One third of a robot's round body is closed by this shell. Heights are from the floor; angles are from the shell's middle, seen from outside.

- Outside radius 200, to match its neighbours, over 120 degrees. Covers end at 322 below and begin at 1,069 above.
- It is carried by two round plates, radius 196.9, with M4 threads at 14 degrees either side, 335 and 1,000 high.
- Lamp drums turn in bays centred at 60 degrees either side. Keep clear from 376 to 987 high, beyond 39 degrees.
- Two removable panels, one above the other and 40 degrees wide, fill the space from 373 to 580.
- An 80 mm fan blows out at 940: at least 1,000 mm² free, no hole over 6 mm.
- Two 8 mm handle bolts pass at 1,021, 11 mm either side of 15 degrees right. The shell must not carry the handle.
- UV-C, peroxide, wiping.
- 200 a year.

The shell curves one way only, so it needs no deep tool. I drape an oversize blank of 3 mm ABS hot over a round form, and cut the outline and all the openings only once it has cooled, with the shell held on a form. Extruded sheet shrinks when it is heated, and even 1% of this height is 7.5 mm, too much for the seams and the screw holes. Then I paint it white against UV-C.

It runs from 322.5 to 1,068.5 mm, which leaves a seam of 0.5 mm at each end. Half a bay is cut from each side, from 38.8 degrees outward. The opening for the two panels is 0.5 mm larger than they are all round, and a land of about 65 mm remains between it and each bay.

The fan blows through 72 holes of 4.5 mm, nine across and eight high, which pass 1,145 mm². The handle's bolts go through 10 mm holes, with 1 mm of air round them, so a pull on the handle reaches the frame and not the plastic. Four countersunk M4 screws hold the shell to the plates and leave nothing proud to wipe round.

The part in CadQuery (millimetres):

```python
"""Left shell."""

import math
import cadquery as cq

WALL = 3
BODY_R = 200
INSIDE_R = BODY_R - WALL
SEAM = 0.5
WAIST_Z = 322
SHELL_TOP = 1069
BAYS, SECTORS = (60, 180, 300), (120, 240)
BAY_LOW = 376
BAY_HIGH = 987
BAY_ARC = 42.4
HATCH_ARC, HATCH, FILTER_PANEL = 40, (373, 437), (440, 580)
VENT_D, VENT_PITCH, VENT_COLUMNS = 4.5, 9, 9
OUTLET_Z = 940
OUTLET_ROWS = 8
HANDLE_Z = 1021
FOOT_ANGLE = 105
PLATE_T, FLOOR_Z, ROOF_Z = 10, 330, 995
SHELL_SCREW_ARC = 14
FOOT_SCREW_X = 11
FOOT_PIN = (8, 16, 6)  # shoulder, its length, thread: the shoulders carry the handle, not the shell between
CLEAR = {3: 3.4, 4: 4.5, 5: 5.5, 6: 6.6, 8: 9}  # ISO 273 medium


def radial(angle, radius, z):
    """A place on a round wall, with its Z pointing outward and its Y upward."""
    return cq.Location((0, 0, 0), (0, 0, 1), angle) * cq.Location((0, -radius, z), (1, 0, 0), 90)


def arc_wall(inner, outer, low, high, arc, angle=0):
    """A piece of a round wall, arc degrees wide about that angle."""
    return (
        cq.Workplane("XZ")
        .moveTo((inner + outer) / 2, (low + high) / 2)
        .rect(outer - inner, high - low)
        .revolve(arc, (0, 0), (0, 1))
        .rotate((0, 0, 0), (0, 0, 1), angle - 90 - arc / 2)
    )


SHELL_SCREWS = [radial(side * SHELL_SCREW_ARC, BODY_R + 1, z + PLATE_T / 2) for z in (FLOOR_Z, ROOF_Z) for side in (-1, 1)]


def shell_blank():
    """A third of the body's wall, with half a lamp bay at each side."""
    wall = arc_wall(INSIDE_R, BODY_R, WAIST_Z + SEAM, SHELL_TOP - SEAM, 120 - math.degrees(SEAM / BODY_R))
    shell = cq.Workplane(obj=wall.val())
    for angle in (-BAYS[0], BAYS[0]):
        shell = shell.cut(arc_wall(INSIDE_R - 1, BODY_R + 1, BAY_LOW, BAY_HIGH, BAY_ARC, angle))
    return shell


def vents(z, rows):
    step = math.degrees(VENT_PITCH / BODY_R)
    return [
        radial(step * (i - (VENT_COLUMNS - 1) / 2), BODY_R + 1, z + VENT_PITCH * (k - (rows - 1) / 2))
        for i in range(VENT_COLUMNS)
        for k in range(rows)
    ]


hatch_opening = arc_wall(
    INSIDE_R - 1, BODY_R + 1, HATCH[0] - SEAM, FILTER_PANEL[1] + SEAM, HATCH_ARC + math.degrees(2 * SEAM / BODY_R)
)
handle_pins = [
    radial(SECTORS[0] - FOOT_ANGLE + math.degrees(x / BODY_R), BODY_R + 1, HANDLE_Z) for x in (-FOOT_SCREW_X, FOOT_SCREW_X)
]

result = (
    shell_blank()
    .cut(hatch_opening)
    .pushPoints(vents(OUTLET_Z, OUTLET_ROWS))
    .hole(VENT_D, 6)
    .pushPoints(handle_pins)
    .hole(FOOT_PIN[0] + 2, 6)
    # Countersunk holes for M4 (ISO 10642), 9 wide at the wall and started 1 outside it
    .pushPoints(SHELL_SCREWS)
    .cskHole(CLEAR[4], 9 + 2, 90, 7)
)
```
